Background: a small connection box on the side of a motor's blower holds 400 V terminals. It needs a lid that an electrician can take off. Datum: the box's centre on its rim.

- The box is 113 mm square, with a flat 28 mm wide standing 0.5 mm proud on each side. Its rim is 3 mm wide, with filled corners.
- M4 threads, 10 mm deep, are at (±49, ±49).
- A foam gasket, 1.5 mm thick, lies on the rim, with a 6.6 mm hole at each screw. It seals when squeezed to 1 mm and is spoilt if crushed.
- Wires inside may arch up to the level of the rim.
- Sprayed water must stay out, and screw heads should not stand proud.
- 1,000 a year.

The gasket has to be squeezed by a set amount, whoever tightens the screws. So the lid has a 1 mm high pad under each screw, 6.8 mm across, that meets the box and stops it there. The gasket's holes are 0.2 mm smaller and grip the pads.

Pads, hollow and head recesses all come from the mould, as a gravity die casting in A356. The foam makes up for the as-cast joint, and only the four 4.5 mm holes are drilled.

The lid follows the box's outline, flats included, and is 6 mm high with its outer edge rounded. A 3 mm deep hollow leaves a 3 mm roof and gives the wires 4 mm above the box's rim, gasket gap included.

The screws seat 3 mm above the joint, in round recesses. An M4 pan head is 3.1 mm high, so it ends practically level with the top. The corners are solid under the heads.

CAD program (CadQuery, mm):

```python
"""Blower lid. z = 0 is its joint face, 1 mm above the box's rim once the gasket is squeezed; +z points away from the box."""

import cadquery as cq

GASKET = 1
SPACER_D = {4: 7, 5: 8, 6: 10}
CAST_R = 2  # in the corners of cast hollows
CLEAR = {3: 3.4, 4: 4.5, 5: 5.5, 6: 6.6, 8: 9, 10: 11}
FAN_BOX_W = 114
FAN_BOX_R = 8
FAN_LID_H = 6
FAN_BOX_WALL = 3
FAN_BOX_EDGE = 3
FAN_BOX_PAD = 28
FAN_BOX_CORNER = 17
FAN_LID_SCREW = 49
FAN_LID_SEAT = 3


def corners(x, y):
    return [(x, y), (-x, y), (-x, -y), (x, -y)]


def turned(*profile):
    """The solid of a (radius, z) outline."""
    return cq.Workplane("XZ").polyline(profile).close().revolve(360, (0, 0), (0, 1)).val()


def tray(outline, depth, draft):
    """A cast hollow from z = 0 to z = depth, with rounded corners."""
    return (
        cq.Workplane("XY")
        .placeSketch(outline)
        .extrude(depth, taper=draft)
        .faces(">Z")
        .edges()
        .fillet(CAST_R)
    )


def gasket_pads(screws, size):
    """Cast under a lid's joint, they stop it when its gasket is squeezed."""
    pad = turned((0, -GASKET), (SPACER_D[size] / 2 - 0.1, -GASKET), (SPACER_D[size] / 2, 0), (0, 0))
    return cq.Workplane("XY").pushPoints(screws).eachpoint(lambda loc: pad.moved(loc))


FAN_LID_SCREWS = corners(FAN_LID_SCREW, FAN_LID_SCREW)


def fan_box_outline():
    """A flat for a cable entry stands on each side."""
    a, b = FAN_BOX_W / 2 - 0.1, FAN_BOX_PAD
    inner_corners = cq.selectors.BoxSelector((-a, -b, -1), (a, b, 1)) + cq.selectors.BoxSelector(
        (-b, -a, -1), (b, a, 1)
    )
    return (
        cq.Sketch()
        .rect(FAN_BOX_W - 1, FAN_BOX_W - 1)
        .vertices()
        .fillet(FAN_BOX_R)
        .reset()
        .rect(FAN_BOX_W, FAN_BOX_PAD)
        .rect(FAN_BOX_PAD, FAN_BOX_W)
        .clean()
        .reset()
        .vertices(inner_corners)
        .fillet(0.4)
        .reset()
    )


def fan_box_opening(corner=FAN_BOX_CORNER):
    """Its corners are filled for the lid's screws."""
    side = FAN_BOX_W - 1 - 2 * FAN_BOX_WALL
    return (
        cq.Sketch()
        .rect(side, side)
        .vertices()
        .chamfer(corner)
        .reset()
        .vertices()
        .fillet(6)
        .reset()
    )


def fan_box_shell(height, draft):
    """The outside of the lid, from its joint; its far edges are rounded."""
    envelope = (
        cq.Workplane("XY")
        .placeSketch(
            cq.Sketch()
            .rect(FAN_BOX_W + 0.2, FAN_BOX_W + 0.2)
            .vertices()
            .fillet(FAN_BOX_R + 0.5)
            .reset()
        )
        .extrude(height, taper=draft)
        .faces(">Z")
        .edges()
        .fillet(FAN_BOX_EDGE)
    )
    return (
        cq.Workplane("XY")
        .placeSketch(fan_box_outline())
        .extrude(height, taper=draft)
        .intersect(envelope)
    )


seat = turned(
    (0, FAN_LID_SEAT),
    (4.3, FAN_LID_SEAT),
    (4.7, FAN_LID_SEAT + FAN_LID_H),
    (0, FAN_LID_SEAT + FAN_LID_H),
)
seats = cq.Workplane("XY").pushPoints(FAN_LID_SCREWS).eachpoint(lambda loc: seat.moved(loc))

holes = (
    cq.Workplane("XY")
    .pushPoints(FAN_LID_SCREWS)
    .circle(CLEAR[4] / 2)
    .extrude(FAN_LID_H, both=True)
)

lid = (
    fan_box_shell(FAN_LID_H, 3)
    .cut(tray(fan_box_opening(), FAN_LID_H - FAN_BOX_WALL, 3))
    .cut(seats)
    .union(gasket_pads(FAN_LID_SCREWS, 4))
    .cut(holes)
)

result = lid
```
